This bracket bolts a 400 W servo motor to its machine and carries the front bearing. Depths run rearward from the mounting face.

- Machine: 60 mm square flange; pilot 50 h7, 3 mm high; four M5 screws on a 70 mm circle at 45°, with 8.5 mm heads on the motor side
- Bearing: 35 mm outside, 11 mm wide, from −0.8 to 10.2 mm; its outer ring must slide
- A wave washer, 28 × 34.5 mm, needs 1.2 mm in front of the bearing and pushes with 120 N
- Shaft: 15 mm at most in front of the bearing
- Motor frame: a cross 60 mm across, with arms 39 mm wide and R6.5 inner corners; joint at 10.5 mm; its spigot, 57.98 mm and 2 mm long, enters the bracket, with a 56 × 1 O-ring beyond its end
- Four M3 cap screws with 6 × 0.6 mm washers enter from the front, 31.5 mm from the axis and 31.4° clockwise from the flats' centre lines, seen from the front. Heads may not touch the machine.
- Inside the spigot, potting starts at 7.9 mm
- Bearing load 373 N radial; IP67 joint; −20 to 95 °C
- 100,000 a year

The volume and the ribbed inside suit die-cast A380. Pilot, bearing seat and joint must run true, so they are turned.

- The flange is 6 mm thick. Behind it the neck is a cross with R6.6 reliefs, which clear the M5 heads by about 0.6 mm.
- The 35 mm seat starts inside the pilot, behind a 1 mm lip with a 25 mm opening. The lip traps the wave washer.
- The seat holds 7.7 mm of the bearing's width: 373 / (35 × 7.7) = 1.4 MPa. The boss wall is 2.7 mm at its end and thicker toward the flange, tied to the rim by eight ribs. It ends at 7.4 mm, clear of the potting.
- The 58 mm register is 2.78 mm deep. Past the 2 mm spigot that leaves 0.78 mm for the 1 mm cord, a 22% squeeze.
- Pockets 4 mm deep sink the M3 heads 0.4 mm below the mounting face. They open to the flange's edges.

CAD program (FreeCAD, mm):

```python
"""Front bracket."""

import math
import FreeCAD as App
import Part
from FreeCAD import Vector

FLAT = 30  # half of the flange's square
ARM, ARM_R, RELIEF_R = 19.5, 1.5, 6.5  # the body is a cross: half width of an arm, its edge radius, the relief behind each mounting hole
FRAME_AT = 10.5
STOCK = 0.4  # on machined faces of castings
DRAFT, CORE_DRAFT, BOSS_DRAFT = 1, 2.5, 4  # degrees
LEAD_IN = 0.3
SPIGOT_D = 58
SPIGOT_LEN = 2
GLAND = 0.78
REGISTER = SPIGOT_LEN + GLAND
TIE_R = 31.5
TIE_ANGLE = 31.4
CLEAR = {2: 2.4, 3: 3.4}  # clearance holes
FLANGE_T, FLANGE_R = 6, 5.5
PILOT_D, PILOT_H = 50, 3
BOLT_R, BOLT_D, BOLT_SINK = 35, 5.5, 6.4
OPENING_D, LIP_T = 25, 1
DIMPLE_R, DIMPLE_D, DIMPLE_DEEP, DIMPLE_RIM = 18.4, 3, 0.3, 0.2  # four, shallow over the corner of the bearing's seat
POCKET_W = 7
POCKET_DEEP = 4
NECK_IN = 0.1  # the bracket's neck stands just inside the frame
FRONT_BOSS_R, FRONT_BOSS_AT, FRONT_ROOM_R, FRONT_FLOOR_AT = 20.2, 7.4, 27, 2
RIB_T, FRONT_RIBS = 2.4, 8
FRONT_BEARING = (15, 35, 11, 21.4)

UP = Vector(0, 0, 1)


def polar(r, angle):
    return r * math.cos(math.radians(angle)), r * math.sin(math.radians(angle))


def lean(height, angle):
    """How far a wall leans over that height."""
    return height * math.tan(math.radians(angle))


def quarters(x, y):
    return [(x, y), (-y, x), (-x, -y), (y, -x)]


BOLTS = quarters(*polar(BOLT_R, 45))
TIES = quarters(*polar(TIE_R, TIE_ANGLE))


def round_piece(*points):
    """A round piece, from the corners (radius, z) of half its section."""
    corners = [Vector(r, 0, z) for r, z in points]
    section = Part.Face(Part.makePolygon(corners + corners[:1]))
    return section.revolve(Vector(0, 0, 0), UP, 360)


def outline(z, arcs):
    """A closed wire at height z: arcs (x, y, radius, from angle, to angle), with straight lines between them."""
    def point(arc, angle):
        dx, dy = polar(arc[2], angle)
        return Vector(arc[0] + dx, arc[1] + dy, z)

    edges = []
    for i, arc in enumerate(arcs):
        x, y, radius, first, last = arc
        edges.append(Part.makeCircle(radius, Vector(x, y, z), UP, min(first, last), max(first, last)))
        following = arcs[(i + 1) % len(arcs)]
        start, end = point(arc, last), point(following, following[3])
        if start.distanceToPoint(end) > 1e-5:
            edges.append(Part.makeLine(start, end))
    return Part.Wire(edges)


def flange_outline(z, less):
    at = FLAT - FLANGE_R
    return outline(z, [(x, y, FLANGE_R - less, 90 * i, 90 * i + 90) for i, (x, y) in enumerate(quarters(at, at))])


def cross_outline(z, less):
    """The body's section at height z, smaller all round by less."""
    tip, side, relief = FLAT - ARM_R, ARM - ARM_R, ARM + RELIEF_R
    arcs = []
    for i in range(4):
        turn = 90 * i
        arcs.append((*quarters(tip, side)[i], ARM_R - less, turn, turn + 90))
        arcs.append((*quarters(relief, relief)[i], RELIEF_R + less, turn + 270, turn + 180))
        arcs.append((*quarters(side, tip)[i], ARM_R - less, turn, turn + 90))
    return outline(z, arcs)


def core_outline(z, less):
    """One pocket between two ribs, smaller all round by less."""
    corner, pitch = 1.5, 360 / FRONT_RIBS
    inside, outside = FRONT_BOSS_R, FRONT_ROOM_R - 0.2
    aside = (RIB_T - 0.6) / 2 + corner
    r_in, r_out = inside + corner, outside - corner
    a_in, a_out = math.degrees(math.asin(aside / r_in)), math.degrees(math.asin(aside / r_out))
    return outline(z, [
        (*polar(r_out, a_out), corner - less, -90, a_out),
        (0, 0, outside - less, a_out, pitch - a_out),
        (*polar(r_out, pitch - a_out), corner - less, pitch - a_out, pitch + 90),
        (*polar(r_in, pitch - a_in), corner - less, pitch + 90, pitch - a_in + 180),
        (0, 0, inside + less, pitch - a_in, a_in),
        (*polar(r_in, a_in), corner - less, a_in + 180, 270),
    ])


def pocket_outline(z):
    x, y = TIES[0]
    radius = POCKET_W / 2 - lean(z, CORE_DRAFT)
    return outline(z, [(x + POCKET_W, y, radius, -90, 90), (x, y, radius, 90, 270)])


def edges_at(shape, z):
    return [e for e in shape.Edges if abs(e.CenterOfMass.z - z) < 0.01]


pilot, seat, spigot = PILOT_D / 2, FRONT_BEARING[1] / 2, SPIGOT_D / 2
lip, floor = -PILOT_H + LIP_T, FRAME_AT - REGISTER

flange = Part.makeLoft([flange_outline(0, lean(FLANGE_T, DRAFT)), flange_outline(FLANGE_T, 0)], True, True)
neck = Part.makeLoft([cross_outline(FLANGE_T, NECK_IN),
                      cross_outline(FRAME_AT, NECK_IN + lean(FRAME_AT - FLANGE_T, DRAFT))], True, True)
# mounting face and pilot
centring = round_piece((0, -PILOT_H), (pilot - LEAD_IN, -PILOT_H), (pilot, -PILOT_H + LEAD_IN), (pilot, 0), (0, 0))
bracket = flange.fuse(neck).fuse(centring).removeSplitter()

# opening and bearing seat, and the register for the frame; its floor is the O-ring's seat
room_at_floor = FRONT_ROOM_R + 0.1 * (floor - FRONT_BOSS_AT) / (floor + STOCK - FRONT_BOSS_AT)
bracket = bracket.cut(round_piece(
    (0, -PILOT_H - 1), (OPENING_D / 2, -PILOT_H - 1), (OPENING_D / 2, lip), (seat, lip),
    (seat, FRONT_BOSS_AT - 0.5), (seat + 0.5, FRONT_BOSS_AT), (FRONT_ROOM_R, FRONT_BOSS_AT), (room_at_floor, floor),
    (spigot, floor), (spigot, FRAME_AT - LEAD_IN), (spigot + LEAD_IN, FRAME_AT), (spigot + LEAD_IN, FRAME_AT + 1),
    (0, FRAME_AT + 1)))

# ribbed pockets round the bearing's boss
core = Part.makeLoft([core_outline(FRONT_FLOOR_AT, lean(FRONT_BOSS_AT - FRONT_FLOOR_AT, BOSS_DRAFT)),
                      core_outline(FRONT_BOSS_AT, 0)], True, True)
core = core.makeFillet(0.8, edges_at(core, FRONT_FLOOR_AT))
for i in range(FRONT_RIBS):
    bracket = bracket.cut(core.rotated(Vector(0, 0, 0), UP, i * 360 / FRONT_RIBS))

# pockets for the body screws open to the flange's edges
pocket = Part.makeLoft([pocket_outline(-STOCK), pocket_outline(POCKET_DEEP)], True, True)
pocket = pocket.makeFillet(0.5, edges_at(pocket, POCKET_DEEP))
for i in range(4):
    bracket = bracket.cut(pocket.rotated(Vector(0, 0, 0), UP, 90 * i))

ball = (DIMPLE_D ** 2 / 4 + DIMPLE_DEEP ** 2) / (2 * DIMPLE_DEEP)
for x, y in quarters(*polar(DIMPLE_R, 45)):
    rim = Part.makeCone(DIMPLE_D / 2 + DIMPLE_RIM, DIMPLE_D / 2 - DIMPLE_RIM, 2 * DIMPLE_RIM,
                        Vector(x, y, -PILOT_H - DIMPLE_RIM))
    # only the cap of the ball, from 70 degrees of latitude up
    cap = Part.makeSphere(ball, Vector(x, y, -PILOT_H + DIMPLE_DEEP - ball), UP, 70, 90, 360)
    bracket = bracket.cut(rim).cut(cap)

for x, y in BOLTS:
    hole = Part.makeCylinder(BOLT_D / 2, FLANGE_T + 1, Vector(x, y, 0))
    sink = Part.makeCone(BOLT_SINK / 2, 0, BOLT_SINK / 2, Vector(x, y, 0))
    bracket = bracket.cut(hole).cut(sink)
for x, y in TIES:
    bracket = bracket.cut(Part.makeCylinder(CLEAR[3] / 2, FRAME_AT + 1, Vector(x, y, 0)))

result = bracket.removeSplitter()
Part.show(result)
```
